A soft scraper trails behind the brush of a robot vacuum and wears out. This part holds it to the frame above, so that it can be changed. In mm: x to the left and y rearward of the body's centre, z from the floor.

- The scraper is a sheet 1.2 thick under the frame's face at z 6.2, from x −77.1 to 81.1 and y 24 to 34. From its front edge a lip slopes down at 52° to touch the floor near y 19.3, and needs backing near its root.
- Four posts of the frame pass through the sheet and end at z 5.15. They are 4.6 across with 1.75 bores, at y 29.5 and x −71.5, −22.5, 26.5 and 75.5. Each takes a thread-forming pan-head screw 2.2 × 6.5, its head 4.2 across and 1.8 high.
- Nothing may hang lower than z 2, where rugs would catch it.
- The frame ends at y 35.2.
- 100,000 a year.

The strip bottoms on the four posts, so the squeeze on the sheet doesn't depend on how hard the screws are driven. The gap left is 6.2 − 5.15 = 1.05 mm, which presses the 1.2 mm sheet by about 12% beside the posts.

It is a plain ABS moulding, 158 mm long, 10.8 mm wide and 2.55 mm thick. That puts its underside 2.6 mm above the floor. Counterbores 1.3 mm deep leave 1.25 mm of strip under the screw heads. The heads are 1.8 mm high, so they stand out by 0.5 mm and end about 2.1 mm above the floor, just inside the limit.

The upper front edge is bevelled by 1.4 by 1.75 mm, close to the lip's own slope. The lip's root leans on this face when the robot moves, instead of folding over a sharp corner.

The posts are 49 mm apart, and the strip is too limp to carry the squeeze from one to the next. At a modulus of about 5 MPa for the soft sheet, 12% over 9.4 mm of width takes some 6 N per mm of length. That would bow the ABS (2300 MPa) by about 2.6 mm between posts, and 0.15 mm is enough to end the squeeze. So midway the strip only keeps the sheet from dropping. That is acceptable, since the four posts pass through the sheet and keep it from being dragged out.

The model, in CadQuery:

```python
"""Clamp strip."""

import cadquery as cq

SMALL_CLEAR = 2.4
INNER_Z = 6.2
MOUTH_X = (-77.5, 81.5)
MOUTH_Y = (-9.7, 23.2)
SCRAPER_KNEE = 24
STRIP_SCREWS = [(2 + 49 * k, 29.5) for k in (-1.5, -0.5, 0.5, 1.5)]

SCRAPER_T, CLAMP_Z, CLAMP_REAR = 1.2, 2.6, 34
CLAMP_TOP = INNER_Z - SCRAPER_T + 0.15  # it squeezes the scraper by 12% beside the posts


def make_clamp_strip():
    strip = (
        cq.Workplane("XY", origin=(MOUTH_X[0] + 0.4, MOUTH_Y[1], CLAMP_Z))
        .box(MOUTH_X[1] - MOUTH_X[0] - 0.8, CLAMP_REAR - MOUTH_Y[1], CLAMP_TOP - CLAMP_Z, centered=False)
        .edges("|Z")
        .fillet(0.8)
    )
    bevel = (
        cq.Workplane("YZ", origin=(MOUTH_X[0], 0, 0))
        .polyline([(MOUTH_Y[1], CLAMP_Z + 0.8), (SCRAPER_KNEE + 0.6, CLAMP_TOP), (MOUTH_Y[1], CLAMP_TOP)])
        .close()
        .extrude(MOUTH_X[1] - MOUTH_X[0])
    )
    underside = cq.Plane(origin=(0, 0, CLAMP_Z), xDir=(1, 0, 0), normal=(0, 0, -1))  # its y runs toward -y
    return (
        strip.cut(bevel)  # backs the lip
        .copyWorkplane(cq.Workplane(underside))
        .pushPoints([(x, -y) for x, y in STRIP_SCREWS])
        .cboreHole(SMALL_CLEAR, 2 * 2.9, 1.3)
    )


result = make_clamp_strip()
```
